The dial shows the directions in an oil-filled compass and holds the pin on which the needle hangs. Measured from its resting plane on the needle's axis, it lies in a pocket of 15.1 mm radius, on a ledge from 14.3 outward; a key at west, 3.8 wide and 0.8 high, reaches in to radius 14.4. The cap's edge, from 14.4 outward, is 1.1 above the plane. The pin has a 1.0 stem and a head 1.6 across and 0.4 thick, enters from below and must stand firm; the capsule's floor, 0.4 under the plane, rises up to 0.2, so nothing may hang down. The needle turns at 3.1, with tips at radius 13.3 that dip 2.1 when tilted, and its hub's lower end, 3.0 across, is at 2.85. Oil must pass freely to the space below. North must stand out, with marks every 30°. 100,000 yearly, -20 to +50 °C.

The pin needs a good length of grip, but the dipping needle allows a plate only 1.0 thick. A central boss, 2.6 across and 0.9 high, solves this under the hub: the pin is held over 1.5 mm. Its hole is 0.97, a press fit of 0.03, and a recess 0.4 deep takes the head flush.

Pale grey acetal takes the press fit without cracking and stands up to the oil. The dial is 30 across, with a notch 4.0 wide that lets it lie one way only. Three 1 mm pores beside the boss let the oil through.

The scale is sunk 0.3 into the face, clear of the needle. There are eight dots on a 12.5 radius and four bars, the north one 2.2 wide against 1.0 for the others. A flat on the east edge takes the gate, so its scar stays clear of the pocket.

CAD program (CadQuery, mm):

```python
"""Dial."""

from math import cos, radians, sin, tan
import cadquery as cq

DRAFT = 1
ROOT_R = 0.3  # in the inside corners of mouldings
PLAY = 0.2  # chamfer round the lower edge
FIT = 0.1  # a side, between pieces that locate each other
FEED_FLAT = 0.3  # a flat on a round moulding, which keeps the scar of its feed clear of what surrounds it
DIAL_R = 15
DIAL_T = 1
BOSS_D, BOSS_H, PORES, PORE_D, PORE_R = 2.6, 0.9, 3, 1, 2.3  # oil passes through pores under the needle's disc
SCALE_R, DOT_D, SCALE_DEPTH = 12.5, 1.2, 0.3
DOT_ANGLES = [a for a in range(0, 360, 30) if a % 90]
TICK_L, TICK_R = 2.6, 0.3
TICKS = {90: 2.2, 0: 1, 180: 1, 270: 1}  # angle: width. Sunk bars mark the cardinal points, north the broadest
NOTCH_W, NOTCH_R, NOTCH_ANGLE = 4, 14.2, 180  # keys the dial to the capsule floor
PIN_D = 1
PIN_GRIP = 0.03
HEAD_D, HEAD_H = 1.6, 0.4  # the knurled pin is pressed up through the dial until its head seats, which sets the point's height


def lean(height, angle=DRAFT):
    """How far a drafted wall leans over its height."""
    return height * tan(radians(angle))


def feed_flat(r, height):
    """What the flat takes off the east of a rim of radius r."""
    x = r - FEED_FLAT
    return (
        cq.Workplane("XZ")
        .polyline([(x, 0), (r + 1, 0), (r + 1, height), (x - lean(height, DRAFT / 2), height)])
        .close()
        .extrude(r, both=True)
    )


dial = cq.Workplane("XY").circle(DIAL_R).extrude(DIAL_T).faces("<Z").edges().chamfer(PLAY)
dial = dial.cut(feed_flat(DIAL_R, DIAL_T))
boss = cq.Workplane("XY", origin=(0, 0, DIAL_T)).circle(BOSS_D / 2).extrude(BOSS_H, taper=DRAFT)
dial = (
    dial.union(boss)
    .edges(
        cq.selectors.BoxSelector(
            (-BOSS_D, -BOSS_D, DIAL_T - 0.1), (BOSS_D, BOSS_D, DIAL_T + 0.1), boundingbox=True
        )
    )
    .fillet(ROOT_R)
)
dial = (
    dial.faces("<Z")
    .workplane(origin=(0, 0, 0))
    .cboreHole(PIN_D - PIN_GRIP, HEAD_D + 2 * FIT, HEAD_H)
)

# pores and keyway
pores = cq.Workplane("XY").polarArray(PORE_R, 0, 360, PORES).circle(PORE_D / 2).extrude(DIAL_T)
keyway = (
    cq.Workplane("XY")
    .polarArray(DIAL_R, NOTCH_ANGLE, 360, 1)
    .rect(2 * (DIAL_R - NOTCH_R), NOTCH_W)
    .extrude(DIAL_T)
)
dial = dial.cut(pores).cut(keyway)

# the scale
dots = (
    cq.Workplane("XY", origin=(0, 0, DIAL_T))
    .pushPoints([(SCALE_R * cos(radians(a)), SCALE_R * sin(radians(a))) for a in DOT_ANGLES])
    .circle(DOT_D / 2)
    .extrude(-SCALE_DEPTH)
)
dial = dial.cut(dots)
for angle, width in TICKS.items():
    tick = (
        cq.Workplane("XY", origin=(SCALE_R, 0, DIAL_T - SCALE_DEPTH))
        .box(TICK_L, width, SCALE_DEPTH, centered=(True, True, False))
        .edges("|Z")
        .fillet(TICK_R)
        .rotate((0, 0, 0), (0, 0, 1), angle)
    )
    dial = dial.cut(tick)

result = dial
```
